- Closes the top of a hose swivel's head and keeps sun and dirt off the water fitting inside.
- Datum: the head's flat top, on the swivel's axis; the hose arm points along −x.
- The head's outline is a teardrop: radius 35 about the axis, tapering to radius 15 about x −80 and cut flat there, with 4 mm corners. The lid should finish flush with it.
- Opening: 52 across on the axis, with a 21.5 wide slot out to x −34.
- M3 threaded inserts, 5 deep, at x −71 and 30.5 on the centre line.
- The fitting's top lies 5 mm or more below the datum.
- Nothing may stand proud to catch the hose. Removed by hand tools on site.
- 50 a year.

Nothing loads the lid but a hand, so it is a flat 5 mm plate with the head's outline and a 0.8 mm chamfer round the top. Five millimetres is enough to sink two M3 countersunk screws flush, so no head can catch the hose.

A disc underneath, 51.4 across and 2 deep, drops into the 52 mm opening. It centres the lid while the screws are started, and stays at least 3 mm clear of the fitting.

ASA is chosen for the sun. The lid is printed on its top face, which makes that face smooth and lets the disc rise from the plate without supports.

The model, in FreeCAD:

```python
"""Swivel lid."""

import FreeCAD as App
import Part
from FreeCAD import Vector

Z = Vector(0, 0, 1)
CLEAR = {3: 3.4, 4: 4.5, 5: 5.5, 6: 6.6}
HEAD_R = 35
HEAD_NOSE = 80
LID_T = 5
HEAD_ROOM = 52
LID_SCREW_XS = (-71, 30.5)


def teardrop(z):
    """The head circle and its tangents, cut off flat at the nose."""
    lean = (HEAD_R - 15) / HEAD_NOSE
    rise = (1 - lean * lean) ** 0.5
    x, y = -HEAD_R * lean, HEAD_R * rise
    nose_y = (HEAD_R - HEAD_NOSE * lean) / rise
    arc = Part.Arc(Vector(x, -y, z), Vector(HEAD_R, 0, z), Vector(x, y, z)).toShape()
    sides = Part.makePolygon([
        Vector(x, y, z),
        Vector(-HEAD_NOSE, nose_y, z),
        Vector(-HEAD_NOSE, -nose_y, z),
        Vector(x, -y, z),
    ])
    return Part.Face(Part.Wire([arc] + sides.Edges))


lid = teardrop(0).extrude(Z * LID_T)
nose_corners = [e for e in lid.Edges
                if e.BoundBox.XMax < -HEAD_NOSE + 0.01 and e.BoundBox.ZLength > LID_T - 0.01]
lid = lid.makeFillet(4, nose_corners)
lid = lid.makeChamfer(0.8, [e for e in lid.Edges if e.BoundBox.ZMin > LID_T - 0.01])
lid = lid.fuse(Part.makeCylinder((HEAD_ROOM - 0.6) / 2, 2, Vector(0, 0, -2))).removeSplitter()
for x in LID_SCREW_XS:
    top = Vector(x, 0, LID_T)
    lid = lid.cut(Part.makeCylinder(CLEAR[3] / 2, LID_T, top, -Z))
    lid = lid.cut(Part.makeCone(3.4, 0, 3.4, top, -Z))

result = lid
Part.show(result)
```
